Each rear caster of a warehouse robot needs a seat that carries its load into the welded stainless frame. Datum: the caster's swivel axis, at the top of its plate.

- Caster plate: 100 across × 85 fore and aft, four M8 bolts at 80 × 60. The wheel trails 28 mm.
- Bulkhead: 3 mm stainless, upright, its near face 51 mm ahead of the axis. Behind it, a bay wall's outer face is 77 mm inboard of the axis and the bulkhead's side wing 96 mm outboard.
- A 25 mm square deck post, capped at its top but for an M5 thread right through the cap, stands on the seat over the axis and is welded all round.
- Load: 600 N laden on a ramp; allow 1,200 N for kerbs.
- The frame is passivated in a bath after welding.
- 400 a year.

The worst case is the caster trailing away from the bulkhead. The load then acts 51 + 28 = 79 mm from the weld, and 1,200 N gives 95 N m.

I use a flat 5 mm plate of 304, laser cut and welded to the bulkhead. Its root is 164 mm wide, so it spreads the load from the bay wall's line to near the wing. There the stress is 95,000 / (164 × 25 / 6) = 139 MPa, even if the deck post gave no help. Away from the root it tapers to 110 mm, enough for the caster's plate, with outer corners of 12 mm radius.

A tab 40 mm wide passes through the bulkhead and sets the seat's height for welding. The four holes are 9 mm, for through bolts and nuts, so a caster can be changed without worn threads in the frame. An 8 mm hole on the axis opens the post from below. With the cap's M5 thread left open to let air through above, the bath can fill the post and drain.

The model, in CadQuery:

```python
"""Caster seat."""

import cadquery as cq

BULKHEAD_T = 3
BULKHEAD_Y = 216
BULKHEAD_FACE = BULKHEAD_Y + BULKHEAD_T  # toward the casters
SEAT_T, SEAT_W, SEAT_L, SEAT_TAB, SEAT_ROOT = 5, 110, 90, 40, 164  # a rear seat's root reaches from the bay wall to near the wing
CASTER_Y = 270
CASTER_BOLTS = (80, 60)
CLEAR = {3: 3.4, 4: 4.5, 5: 5.5, 6: 6.6, 8: 9}

root = BULKHEAD_FACE - CASTER_Y
tab = root - BULKHEAD_T
seat = (
    cq.Workplane("XY")
    .polyline([
        (-SEAT_ROOT / 2, root),
        (-SEAT_TAB / 2, root),
        (-SEAT_TAB / 2, tab),
        (SEAT_TAB / 2, tab),
        (SEAT_TAB / 2, root),
        (SEAT_ROOT / 2, root),
        (SEAT_W / 2, SEAT_L / 2),
        (-SEAT_W / 2, SEAT_L / 2),
    ])
    .close()
    .extrude(SEAT_T)
    .edges("|Z and >Y")
    .fillet(12)
    .faces(">Z")
    .workplane(origin=(0, 0, 0))
    .rarray(*CASTER_BOLTS, 2, 2)
    .hole(CLEAR[8])
    .faces(">Z")
    .workplane(origin=(0, 0, 0))
    .hole(8)  # vents the post
)

result = seat
```
